In a warehouse robot, this piece ties the upper edge of a battery's mounting plate to the steel side wall behind it. Measured outward from the wall's face, the plate's back lies at 36 mm; on one level line, the wall has M5 clearance holes at ±130 and ±250 mm from the middle, and the plate has them at 0, ±95 and ±190 mm. The battery assembly weighs 12 kg, with its centre 46 mm from the wall, and the piece should be able to carry all of it; corner posts leave ±287 mm of length, a grommet and a screw head leave 14 mm below the line and 13 mm above, and 800 are needed a year.

The job is a spacer that takes threads from both sides, so a solid bar does it: 6061 flat bar of the usual 40 × 20 mm, milled to 36 mm deep, left 20 mm high and sawn to 570 mm. That leaves 2 mm to the post at each end.

Carrying the whole battery, it sees 118 N × 0.046 m = 5.4 N m. Pivoting on an edge 10 mm from the screw line, that pulls the four wall screws with about 136 N each, which is little for M5.

The threads are blind, 11 mm deep from the wall side and 10 mm from the plate side. Even with their drill points they don't meet within 36 mm, so the two rows can follow their own patterns. All holes lie on the bar's middle line, so one jig serves both faces.

CAD program (build123d, mm):

```python
"""Top rail. X runs along the wall, Y up from the screw line and Z outward; the wall's face lies at Z = -10, the plate's back at Z = 26."""

from functools import cache
from build123d import *

WALL_OUT = -10
TOP_RAIL_HALF = 285
TOP_RAIL_H = 20
TOP_RAIL_FRONT, TOP_RAIL_BACK = (-190, -95, 0, 95, 190), (-250, -130, 130, 250)
PLATE_BACK = 26
UP = (0, 0, 1)
DOWN = (0, 0, -1)
ON_BASE = (Align.CENTER, Align.CENTER, Align.MIN)
PITCH = {3: 0.5, 4: 0.7, 5: 0.8, 6: 1, 8: 1.25, 10: 1.5, 12: 1.75}


def block(x0, x1, y0, y1, z0, z1, mode=Mode.ADD):
    with Locations(((x0 + x1) / 2, (y0 + y1) / 2, (z0 + z1) / 2)):
        Box(abs(x1 - x0), abs(y1 - y0), abs(z1 - z0), mode=mode)


def facing(point, way):
    return Plane(point, z_dir=way).location


def rods(d, length, points, way=UP, mode=Mode.ADD):
    with Locations(*[facing(point, way) for point in points]):
        Cylinder(d / 2, length, align=ON_BASE, mode=mode)


def holes(d, depth, points, way=UP):
    rods(d, depth, points, way, Mode.SUBTRACT)


def blind_threads(m, depth, points, way=UP):
    holes(m, depth, points, way)
    holes(m - PITCH[m], depth + 4 * PITCH[m], points, way)


@cache
def make_top_rail():
    with BuildPart() as rail:
        block(-TOP_RAIL_HALF, TOP_RAIL_HALF, -TOP_RAIL_H / 2, TOP_RAIL_H / 2, WALL_OUT, PLATE_BACK)
        blind_threads(5, 10, [(u, 0, PLATE_BACK) for u in TOP_RAIL_FRONT], DOWN)
        blind_threads(5, 11, [(u, 0, WALL_OUT) for u in TOP_RAIL_BACK])
    return rail.part


result = make_top_rail()
```
